A toy's lifting arm swings between two masts, all in anodised aluminium, and must not wander sideways. This part keeps the distance at one side of a pivot.

A fixed stainless sleeve, 6 mm across, runs from mast to mast. The arm's flat side and the mast's flat face are 11.0 mm apart along it, and your part fills that gap without ever being clamped. The arm's side is 14 mm high there, but a groove 7.8 mm wide and 1.3 mm deep runs along its middle, through the pivot. Your part can rest only on the 3.1 mm lands on either side of the groove, so it must be clearly more than 7.8 mm across; anything up to 14 mm is covered. The mast's face has a slot too, 3.4 mm wide, which runs up its middle through the pivot.

The arm swings through 84°, slowly. On a 10° side slope it leans on the part with about 1 N. Nobody will oil it after assembly. Count on 150,000 a year.

With 1 N of side load, strength decides nothing here; free movement and a low price do. I choose a plain moulded ring in acetal, which slides on both anodised aluminium and stainless steel without oil.

It is 10.6 mm long in the 11.0 mm gap. The 0.4 mm left over takes up the tolerance of the sawn parts beside it, so the arm cannot bind.

The bore is 6.2 mm at its narrow end and about 6.4 mm at the other, because the mould's core pin needs draft. A lead-in at the wide end helps it on to the sleeve. Outside it tapers from 10.2 to 10.0 mm for the same reason.

That leaves a wall of nearly 2 mm, which moulds without sink marks and gives a flat ring at each end. Against the arm it rubs only where it reaches past the groove, by a little over 1 mm on either side. That is about 9 mm² at the least, or 0.1 N/mm² under 1 N, which acetal carries easily.

CAD program (CadQuery, mm):

```python
"""Arm spacer."""

from math import radians, tan
import cadquery as cq

FINE_DRAFT = 0.6
LEAD_IN = 0.3
BAR_T = 10
MAST_Y = 37
LINK_T = 6
TIE_L = 30
SPACER_D = 10
SAWN_PLAY = 0.4
SLEEVE_HOLE = 6.2
LADDER_Y = TIE_L / 2 + LINK_T
AXLE_SLEEVE_L = 2 * MAST_Y - BAR_T
SPACER_L = AXLE_SLEEVE_L / 2 - LADDER_Y - SAWN_PLAY


d = SPACER_D + 0.2
hole = SLEEVE_HOLE
length = SPACER_L
wide = hole + 2 * length * tan(radians(FINE_DRAFT))

piece = cq.Workplane("XY").circle(d / 2).extrude(length, taper=FINE_DRAFT)
bore = cq.Workplane("XY").circle(wide / 2).extrude(length, taper=FINE_DRAFT)
lead_in = cq.Workplane("XY").circle(wide / 2 + LEAD_IN).extrude(LEAD_IN + 0.1, taper=45)

result = piece.cut(bore).cut(lead_in)
```
